A sensor cable leaves a motor's plastic cover through a split outlet, and this part is the upper half. Measure outward from the cover's recess wall and upward from the split, which is the cable's centre plane; mm.

- The cover's lower half is 24 wide with R2 outer corners and reaches 12.3. The recess is 24.8 wide. The two halves should look like one piece.
- Cable: 6.8 across.
- Grommet: 9.6 outside, 2 thick, against the recess wall. The lower half's groove is 10.8 across and ends at 1.6.
- A hexagonal collar on the cable, 9.2 over flats and 5 long, is centred at 6.6 with a corner upward. It takes pull and twist.
- The lower half has pilot holes for 2.2 mm thread-forming screws at 6.6, 7.4 to each side, 6.2 deep.
- Height up to 9. IP44; about 90 °C.
- 20,000 a year.

The lower half sets most of the underside; what remains is to hold the collar firmly and mould cleanly. I use flame-retardant PBT-GF30, parted at the split face so that the pockets for cable, grommet and collar draw downward.

The outline is 24 wide and starts 0.4 from the recess wall, so the clamp comes down on the split and never jams in the recess. At 6.7 high it leaves about 1.3 mm over the collar's upper corner. The collar's pocket is 9.4 over flats and 5.2 long, 0.2 mm of play in all, with 3.1 mm of plastic outside it against pull.

The clamp's edge of the grommet groove stands at 1.6, which presses the 2 mm grommet against the cover's wall. The cable's way is 7.1 and opens slightly outward.

Screw heads sink 1.9 mm, so 2.2 x 10 screws reach 5.2 into the cover. Four slots from below thin the thick corners beside the screws.

The part in build123d (millimetres):

```python
"""Cable clamp. Outward is -x, with the recess wall at x = -36.4; the split is at z = 0, and up is +z."""

from build123d import *

EDGE_R = 1
COVER_WALL = 2.2
CLAMP_OUT, CLAMP_IN, CLAMP_W, CLAMP_R = 48.7, 36.4, 24, 2
CABLE_Z = 138.3
CLAMP_Z = 145
CLAMP_GAP = 0.4
GROMMET_GROOVE = (10.8, 1.6)
CLAMP_SCREW_AT, CLAMP_SINK_D, CLAMP_SINK = (-43, 7.4), 5.2, 1.9
CABLE_WAY_D = 7.1
CABLE_COLLAR, COLLAR_PLAY = (6.1, 9.2, 5), 0.2  # bore, flats, length; crimped 10% into the jacket, it takes pull, push and twist
DRAFT = 1
UP = (Align.CENTER, Align.CENTER, Align.MIN)
DOWN = (Align.CENTER, Align.CENTER, Align.MAX)


def grommet_groove():
    """Half in the cover and half in the clamp, about z = 0, against the cover's wall."""
    d, width = GROMMET_GROOVE
    with BuildPart() as groove:
        with BuildSketch():
            with Locations((-CLAMP_IN, 0)):
                Rectangle(width, 2 * d, align=(Align.MAX, Align.CENTER))
        extrude(amount=d, both=True, taper=0.6)
        Cylinder(d / 2, 3 * CLAMP_OUT, rotation=(0, 90, 0), mode=Mode.INTERSECT)
    return groove.part


def collar_pocket():
    """The cable collar's hexagon, half in the cover and half in the clamp, about z = 0."""
    _, flats, length = CABLE_COLLAR
    with BuildPart() as pocket:
        with BuildSketch(Plane.YZ.offset(CLAMP_SCREW_AT[0])):
            RegularPolygon((flats + COLLAR_PLAY) / 2, 6, major_radius=False, rotation=30)
        extrude(amount=length, both=True)
        with BuildSketch():
            with Locations((CLAMP_SCREW_AT[0], 0)):
                Rectangle(length + COLLAR_PLAY, flats + COLLAR_PLAY - 0.02)
        extrude(amount=flats, both=True, taper=0.6, mode=Mode.INTERSECT)
    return pocket.part


def cable_way():
    """The encoder cable's way through the clamp and the cover's wall, about z = 0."""
    with BuildPart() as way:
        with BuildSketch(Plane.YZ.offset(COVER_WALL + 1.5 - CLAMP_IN)):
            Circle(CABLE_WAY_D / 2)
        extrude(amount=-30, taper=-0.6)
    return way.part


high, screws = CLAMP_Z - CABLE_Z, [(CLAMP_SCREW_AT[0], k * CLAMP_SCREW_AT[1]) for k in (1, -1)]
with BuildPart() as clamp:
    with BuildSketch() as sketch:
        with Locations((-CLAMP_OUT, 0)):
            Rectangle(CLAMP_OUT - CLAMP_IN - CLAMP_GAP, CLAMP_W, align=(Align.MIN, Align.CENTER))
        fillet(sketch.vertices().group_by(Axis.X)[0], CLAMP_R)
        fillet(sketch.vertices().group_by(Axis.X)[-1], EDGE_R)
    extrude(amount=high, taper=DRAFT)
    fillet(clamp.faces().sort_by(Axis.Z)[-1].edges(), 0.5)
    add([cable_way(), grommet_groove(), collar_pocket()], mode=Mode.SUBTRACT)
    with Locations(*screws):
        Cone(1.3, 1.2, high - CLAMP_SINK, align=UP, mode=Mode.SUBTRACT)
        with Locations((0, 0, high)):
            Cone(CLAMP_SINK_D / 2 - 0.1, CLAMP_SINK_D / 2, CLAMP_SINK, align=DOWN, mode=Mode.SUBTRACT)
            Cone(CLAMP_SINK_D / 2 - 0.1, CLAMP_SINK_D / 2 + 0.5, 0.6, align=DOWN, mode=Mode.SUBTRACT)
    with BuildSketch():  # core-outs
        with Locations(*[(x + k * 3.6, 1.1 * y) for x, y in screws for k in (1, -1)]):
            SlotOverall(4.2, 1.6, rotation=90)
    extrude(amount=high - CLAMP_SINK - 0.4, taper=DRAFT, mode=Mode.SUBTRACT)

result = clamp.part
```
